We need the top cover for the level base module of a cartesian robot. A cable chain rolls over it.

Datum: x from the module's centre line, y from the base's tail end, z from its underside.

- It fills the length from an end cap at y = 16 to a motor plate at y = 596.
- Four spacers with M4 threads carry it at z = 92: x = ±21.5 at y = 27, and x = ±16.5 at y = 515. The one at x = +16.5, y = 515 lies under cables and cannot be reached.
- The slider runs below, with its deck at z = 78. Its upright wings start at x = ±67.5.
- A bridge crosses at z = 95.5 near the motor. Nothing may stand higher. Beyond x = ±44.6 its underside slopes down at 25°, to z = 85.3 at x = ±66.5.
- A bracket stands on the slider's wings and travels over the cover. Its feet start at z = 93 and reach in to x = ±62.3.
- A chain tray is held by M3 studs at x = 0, y = 165, 330 and 495.

Chain and cables weigh about 10 N. The air is dry and clean. 500 a year.

The cover has one section over its whole 580 mm, so it is sawn from a 6063-T6 extrusion, drilled in a jig and anodised.

The chain rolls over the screws, so their heads must sink. A countersunk M4 needs (8.96 − 4.5) / 2 = 2.2 mm, and the middle of the roof is therefore 3 mm thick. Its top lies at z = 95, 0.5 mm under the bridge. The sloping sides need no screws and are about 2 mm thick.

The sides end in upright lips at x = ±66.5. That leaves 1 mm to the slider's wings, and the lips stop 1.5 mm above its deck.

Three countersunk holes match the spacers that can be reached. The fourth spacer only supports. Three 3.4 mm holes on the centre line take the tray's studs.

CAD program (CadQuery, mm):

```python
"""X cover."""

import cadquery as cq

SIDES = (-1, 1)
CLEAR = {3: 3.4, 4: 4.5}  # ISO 273, medium
COUNTERSINK = 8.96  # ISO 10642 M4, 90 degrees
LENGTH = 596
TOP = 95
COVER_START = 16
TAIL_POST_Y = 27
BLOCK_POST_Y = 515


def both(half):
    """A whole outline from its right half."""
    return [*half, *[(-x, z) for x, z in reversed(half)]]


X_ROOF = [(66.5, 83), (37.5, 94.4), (36.5, 94), (34, 94), (33, TOP)]
X_COVER_T = 3  # sinks its screws, over which the chain rolls
X_COVER_SECTION = both([(37.5, TOP - X_COVER_T), (64.5, 81.6), (64.5, 79.5), (66.5, 79.5), *X_ROOF])
TRAY_STUDS = [(0, y) for y in (165, 330, 495)]
X_POSTS = [(side * 21.5, TAIL_POST_Y) for side in SIDES] + [(-16.5, BLOCK_POST_Y)]

cover = (
    cq.Workplane("XZ", origin=(0, COVER_START, 0))
    .polyline(X_COVER_SECTION)
    .close()
    .extrude(COVER_START - LENGTH)
)

# rounded shoulders of the roof
cover = (
    cover.edges("|Y")
    .edges(cq.selectors.BoxSelector((-67, 0, 82.9), (67, LENGTH, 83.1)))
    .fillet(1.5)
)

# screws and tray studs
roof = cq.Workplane("XY", origin=(0, 0, TOP))
cover = cover.copyWorkplane(roof).pushPoints(X_POSTS).cskHole(CLEAR[4], COUNTERSINK, 90)
cover = cover.copyWorkplane(roof).pushPoints(TRAY_STUDS).hole(CLEAR[3])

result = cover
```
